- Shelters a tilt sensor at the top of a rover's antenna mast from rain, sun and knocks. It carries nothing else.
- Datum: the mast's top end.
- Mast: 30 × 30 mm bar with an 8 mm slot for M6 nuts in each face.
- Sensor: on the rear face, 24 mm wide, 12 mm deep and 56 mm high, centred 51 mm below the datum. Its cable leaves downward.
- Antenna stem: a 24 mm collar on the mast's axis, 8 mm high. The antenna's lock nut begins 14 mm above the datum, and nothing may touch it.
- Stem and sensor are already fitted, so the shelter must go on from above, and come off again for service.
- 60 a year.

The shelter must pass over a sensor that sticks out of one face, then close around it. That makes a closed top with a stepped pocket, which PA12 printed from powder gives without a mould for 60 a year.

The sleeve is 41 mm square and 172 mm high. Its 30.8 mm bore slides on the mast with 0.4 mm of play a side. A 26 mm wide channel runs up the rear from the open lower end, so the sleeve slides past the sensor, and the cable leaves the same way. Around the sensor a hump closes the channel with a 2.5 mm rear wall.

The roof is 13 mm thick and rests on the mast. It ends 1 mm under the lock nut, and a 25 mm hole clears the stem. That leaves a 0.5 mm gap round the stem, which widens to 2 mm at the collar's two spanner flats. It opens on the mast's slots, so without a seal driven rain would run down the rear slot to the sensor. Once the sleeve is screwed down, and before the lock nut goes on, a 4 mm bead of neutral silicone along the top edge of the stem's collar closes the gap. The bead ends 2 mm under the nut. It is cut out for service and laid afresh afterwards.

One M6 screw, 131 mm below the datum, holds the sleeve to a slot nut. It bears on a 4 mm steel collar, so it doesn't crush the nylon.

The model, in CadQuery:

```python
"""Mast sleeve. Slides down over the mast; its hump shelters the tilt sensor (IMU).

z = 0 is the sleeve's open lower end, 159 mm below the mast's top end; +y is the rear.
MAST_TOP, SLEEVE_Z, SLEEVE_TOP, SLEEVE_SCREW_Z and IMU_Z are heights above the ground.
"""

import cadquery as cq

BAR = 30
MAST_TOP = 711
SLEEVE_W, SLEEVE_Z, SLEEVE_TOP, SLEEVE_SCREW_Z, PRINT_FIT = 41, 552, 724, 580, 0.4
IMU = (24, 56, 12)
IMU_Z = 660
STEM_D = 24
CLAMP_GRIP = 4
COLLAR_D = 13
COLLAR_FLANGE = 15


def pad(w, h, r, depth, at=(0, 0, 0)):
    """An upright block with rounded corners, standing on the point at."""
    return (
        cq.Workplane("XY")
        .box(w, h, depth, centered=(True, True, False))
        .edges("|Z")
        .fillet(r)
        .translate(at)
    )


height, hump = SLEEVE_TOP - SLEEVE_Z, IMU_Z - IMU[1] / 2 - 12 - SLEEVE_Z
bore = MAST_TOP - SLEEVE_Z

sleeve = (
    pad(SLEEVE_W, SLEEVE_W, 3, height)
    .union(pad(IMU[0] + 7, 2 * (IMU[2] + 5), 3, height - hump, (0, BAR / 2, hump)))
    .faces("<Z")
    .edges()
    .chamfer(1.5)
    .cut(pad(BAR + 2 * PRINT_FIT, BAR + 2 * PRINT_FIT, 1, bore))
    .cut(pad(IMU[0] + 2, 2 * (IMU[2] + 2.5), 1, bore, (0, BAR / 2, 0)))
    .cut(cq.Workplane("XY").circle((STEM_D + 1) / 2).extrude(height))  # sealed to the stem's collar with silicone
)

screw = (
    cq.Workplane("YZ", origin=(SLEEVE_W / 2, 0, SLEEVE_SCREW_Z - SLEEVE_Z))
    .circle(COLLAR_D / 2)
    .extrude(-8)
    .union(
        cq.Workplane("YZ", origin=(SLEEVE_W / 2, 0, SLEEVE_SCREW_Z - SLEEVE_Z))
        .circle(COLLAR_FLANGE / 2 + 0.5)
        .extrude(-((SLEEVE_W - BAR) / 2 - CLAMP_GRIP))
    )
)

result = sleeve.cut(screw)
```
